Fixed to the front of a lantern's corner post, this hinge half carries a glass door of 2.7 N on a loose 2 mm pin. With the pin's axis as datum, the post's flat face is 2.6 mm behind and extends 10.8 mm toward the doorway, while the back of the shut door's upright passes 1.1 mm behind the axis and must stay clear. The door's own half fills the other 17.5 mm of a 35 mm hinge, and the same part serves above and below. Two per lantern make 800 a year, for outdoor use; forcing the open door against its stop puts about 50 N on each, across the pin and mostly forward, off the post.

The awkward figure is 2.6 mm. A plain curl of 1 mm strip round a 2.2 mm bore puts the back of its leaf 2.1 mm behind the axis, so the leaf would hang 0.5 mm off the post and the solder would have to bridge the gap.

So the strip is cranked by 30 degrees between leaf and barrel, which sets the leaf back by that 0.5 mm. It lies flat on the post, and its front still clears the door's upright by 0.5 mm.

I make it from S235, laser-cut, cranked and then curled round a rod. The bore gives the pin 0.2 mm of clearance. The barrel is 17.5 mm long, its half of the hinge.

The leaf's flat is 8 mm long and 15.5 to 17.5 mm wide, and ends 8.8 mm from the axis, within the post's face. That gives about 130 mm2 of solder, or 0.4 N/mm2 at 50 N if the load were spread evenly. But it pulls at the pin, 4.8 mm from the leaf's middle. Taken straight off the post, that adds 50 x 4.8 / (16.5 x 8 x 8 / 6) = 1.4 N/mm2 at the edge by the barrel, 1.8 N/mm2 in all. Soft solder bears some 20 N/mm2 for a short while, so the leaf holds.

The part in CadQuery (millimetres):

```python
"""Post knuckle."""

from math import cos, radians, sin
import cadquery as cq

STOUT = 1  # thickness of the sheet
CLEAR = 0.5  # between the door and what it passes
BORE = 2.2
KNUCKLE = 17.5
LEAF, LEAF_END, CURL, CRANK = 8, 15.5, 290, 30  # the post's knuckle is cranked, so that the door's clears the post
BARREL_R = BORE / 2 + STOUT


def crank(radius, angle):
    """A point on the crank's bend, at an angle clockwise from +y."""
    a = radians(angle)
    return (-run + radius * sin(a), BARREL_R + CLEAR - 2 * STOUT + radius * cos(a))


def barrel(radius, angle):
    """A point on the barrel, at an angle clockwise from +y."""
    a = radians(angle)
    return (radius * sin(a), radius * cos(a))


spare = BARREL_R - 2 * STOUT  # the barrel's radius over the crank's
ramp = (CLEAR + spare * (1 - cos(radians(CRANK)))) / sin(radians(CRANK))
run = ramp * cos(radians(CRANK)) - spare * sin(radians(CRANK))

leaf = (
    cq.Workplane("XZ", origin=(-LEAF - run, BARREL_R + CLEAR, 0))
    .polyline([(0, -LEAF_END / 2), (LEAF, -KNUCKLE / 2), (LEAF, KNUCKLE / 2), (0, LEAF_END / 2)])
    .close()
    .extrude(STOUT)
)
knuckle = (
    cq.Workplane("XY")
    .moveTo(*crank(2 * STOUT, 0))
    .threePointArc(crank(2 * STOUT, CRANK / 2), crank(2 * STOUT, CRANK))
    .lineTo(*barrel(BARREL_R, CRANK))
    .threePointArc(barrel(BARREL_R, (CRANK + CURL) / 2), barrel(BARREL_R, CURL))
    .lineTo(*barrel(BORE / 2, CURL))
    .threePointArc(barrel(BORE / 2, (CRANK + CURL) / 2), barrel(BORE / 2, CRANK))
    .lineTo(*crank(STOUT, CRANK))
    .threePointArc(crank(STOUT, CRANK / 2), crank(STOUT, 0))
    .close()
    .extrude(KNUCKLE / 2, both=True)
    .union(leaf)
)

result = knuckle
```
